When the lift column of a ball launcher is taken off its base, the 40 mm balls in its upright part must not run out, yet in use they must pass upward freely, up to 70 a minute. This part sits on the inside of the column's front wall, held by an M3 screw and its nut, which are the datum. The ball way is 43 mm wide and begins 5.1 mm behind the wall; the gap in the ribs for this part is 8.8 mm wide and free from 3 mm below the screw to 57 mm above it. About four balls, 0.11 N, may rest on it. The yearly need is 20,000.

A strip of 0.2 mm spring steel does the job without a hinge. It is 8 mm wide, lies flat on the wall for 27 mm above its 3.2 mm screw hole, then leans into the way by 26° over a 27 mm arm.

The tip stands about 7 mm into the way. Rising balls press it back. The arm alone would have 0.15 N/mm, but the strip is held only at the nut, so its flat part bows off the wall a little and gives too, which leaves about 0.09 N/mm at the tip. Full deflection takes about 0.65 N and stresses it to about 330 MPa, which hard 301 bears again and again. Balls that sink back rest on the tip and against the back of the way, and press about 27° off the arm's line. Even without friction their 0.11 N moves the tip by only about 1.5 mm, and it reaches 4 mm under a ball there, so it holds. It would give way at about 0.13 N; friction raises that.

The blank is stamped with its hole and bent once, round a 2 mm radius. Its corners are rounded by 1 mm, so that they don't scratch the balls.

CAD program (OpenSCAD, mm):

```openscad
// Non-return leaf. Keeps the queue from running back when the column is taken off.
//
// The origin is at the bend, on the wall: +x runs up, +z into the ball way, and the screw is at x = -27.

$fn = 96;

CLEAR = 3.2;
PAWL_TAIL = 2.7;
PAWL_ROOT = 27;
PAWL_ARM = 27;
PAWL_BEND = 26;
PAWL_T = 0.2;
LEAF_W = 8;
LEAF_R = 2;
LEAF_CORNER = 1;

eps = 0.01;
bend_steps = 16;

function polar(r, angle, centre = [0, 0]) = centre + r * [cos(angle), sin(angle)];

// Round holes that go up from z = 0.
module holes(spots, d, depth) {
    for (spot = spots)
        translate([spot[0], spot[1], -eps])
            cylinder(d = d, h = depth + 2 * eps);
}

// Cuts the two corners off a strip that ends at x = 0 and is centred on z = 0.
module corner_cut(thickness) {
    for (side = [0, 1])
        mirror([0, side, 0])
            translate([-LEAF_CORNER, LEAF_W / 2 - LEAF_CORNER, 0])
                linear_extrude(thickness + 2 * eps, center = true)
                    difference() {
                        square(LEAF_CORNER + eps);
                        circle(LEAF_CORNER);
                    }
}

// A strip that lies along +x on z = 0, and rises by bend from x = 0.
module leaf(thickness, root, arm, bend) {
    centre = [0, LEAF_R + thickness];
    angles = [for (i = [0 : bend_steps]) -90 + bend * i / bend_steps];
    knee = polar(LEAF_R + thickness / 2, bend - 90, centre);
    tip = polar(arm, bend, knee);

    difference() {
        rotate([90, 0, 0])
            linear_extrude(LEAF_W, center = true)
                polygon(concat(
                    [[-root, 0]],
                    [for (a = angles) polar(LEAF_R + thickness, a, centre)],
                    [polar(thickness / 2, bend - 90, tip), polar(thickness / 2, bend + 90, tip)],
                    [for (i = [bend_steps : -1 : 0]) polar(LEAF_R, angles[i], centre)],
                    [[-root, thickness]]
                ));

        translate([-root, 0, thickness / 2])
            mirror([1, 0, 0])
                corner_cut(thickness);
        translate([tip[0], 0, tip[1]])
            rotate([0, -bend, 0])
                corner_cut(thickness);
    }
}

difference() {
    leaf(PAWL_T, PAWL_ROOT + PAWL_TAIL, PAWL_ARM, PAWL_BEND);
    holes([[-PAWL_ROOT, 0]], CLEAR, PAWL_T);
}
```
